A control box hangs at the wearer's hip from a shoulder strap with a snap hook at each end. This part gives the hook something to hold, on each end wall of the box. Datum: the centreline of the wall, z up from the box's underside.

- Wall: flat plastic sheet, with holes for M4 screws at 116 mm height, 9 mm to each side of the centreline.
- The lid's top is at 130 mm. Its edge is flush with the wall's outer face, but cut back by 1 mm over a width of 32 mm to let this part pass.
- Hook: 4 mm round wire with an 8 mm gap inside its bow. It must swing freely as the wearer moves.
- Load: allow 20 N on one hook.
- Sweat and rain; it rubs against clothes.
- 20 a year.

At 20 N strength hardly matters; sweat and rubbing do. Stainless 304 doesn't rust, and a flat lug needs only laser cutting from 1.9 mm sheet. It is then tumbled to take off the sharp edges, and blackened.

The eye is 10 mm across, so the 4 mm wire has room to swing. Its centre stands 8 mm above the lid, which puts its lower edge 3 mm clear. About 4 mm of steel is left round the top and sides of the eye, and fits easily in the hook's 8 mm gap. The stress beside the eye is 20 / (2 × 4 × 1.9) = 1.3 MPa.

Below, the lug is 32 mm wide to take both 4.5 mm screw holes. From 124 mm up it tapers to the eye, so it passes the lid inside the cut-back. All outer corners are rounded at 4 mm for the sake of clothes.

The part in FreeCAD (millimetres):

```python
"""Strap lug. x runs across the wall from its centreline, y up from the box's underside (the brief's z), and z outward from the wall's outer face."""

import FreeCAD as App
import Part
from FreeCAD import Vector

BOX_HEIGHT = 130
M4_HOLE = 4.5
LUG_THICK, LUG_WIDTH, LUG_EYE, LUG_EYE_Z, LUG_SCREWS = 1.9, 32, 10, 138, [(-9, 116), (9, 116)]


def plate(outline, thickness):
    """A flat piece, cut from sheet."""
    return Part.Face(outline).extrude(Vector(0, 0, thickness))


low = LUG_SCREWS[0][1] - 8
points = [
    Vector(-LUG_WIDTH / 2, low, 0),
    Vector(LUG_WIDTH / 2, low, 0),
    Vector(LUG_WIDTH / 2, BOX_HEIGHT - 6, 0),
    Vector(LUG_EYE * 0.6, LUG_EYE_Z + 9, 0),
    Vector(-LUG_EYE * 0.6, LUG_EYE_Z + 9, 0),
    Vector(-LUG_WIDTH / 2, BOX_HEIGHT - 6, 0),
]
outline = Part.makePolygon(points + points[:1])

lug = plate(outline, LUG_THICK)
corners = [e for e in lug.Edges if e.BoundBox.ZLength > LUG_THICK / 2]
lug = lug.makeFillet(4, corners)

holes = [Part.makeCylinder(LUG_EYE / 2, LUG_THICK + 2, Vector(0, LUG_EYE_Z, -1))]
for x, y in LUG_SCREWS:
    holes.append(Part.makeCylinder(M4_HOLE / 2, LUG_THICK + 2, Vector(x, y, -1)))

result = lug.cut(holes)
Part.show(result)
```
